Each jaw of a small gripper is driven by a roller that runs in a fork of the jaw, where a bare pin would rub.

- Axle: a hardened pin, 3 mm across, fixed at both ends.
- Space along the pin: 6 mm between two steel cheeks.
- Fork: parallel, ground flanks 5.04 mm apart in hardened sintered steel; the flat part of each flank is 4.6 mm wide.
- Motion: 3.7 mm along the fork and back as the jaw swings, in about 0.1 s.
- Load across the fork: 224 N in normal gripping, 600 N when one jaw jams.
- Food-grade grease, 5 million cycles.
- Two per gripper, 6,000 a year.

Line contact on a small radius sets the material: 224 N over 4.6 mm gives about 760 MPa, and a jam about 1,240 MPa. Bearing steel 100Cr6 is hardened for this, after turning from bar, and then ground outside and in the bore.

The outside is 5 mm. The 0.04 mm of play in the fork lets the roller touch one flank at a time, so it rolls and does not drag on the other. The bore is 3.04 mm, a running fit on the pin that leaves almost 1 mm of wall. At 600 N the bore carries 600 / (3 × 5.3) = 38 MPa.

A length of 5.7 mm leaves 0.3 mm between the cheeks. With 0.2 mm chamfers, 5.3 mm stays straight, more than the flank's 4.6 mm, so the roller's edges do not dig into the fork.

The part in build123d (millimetres):

```python
"""Roller."""

from build123d import *

ROLLER_D, ROLLER_BORE, ROLLER_L, ROLLER_EDGE = 5, 3.04, 5.7, 0.2
UP = (Align.CENTER, Align.CENTER, Align.MIN)

with BuildPart() as roller:
    Cylinder(ROLLER_D / 2, ROLLER_L, align=UP)
    Hole(ROLLER_BORE / 2)
    chamfer(roller.edges().filter_by(GeomType.CIRCLE), ROLLER_EDGE)

result = roller.part
```
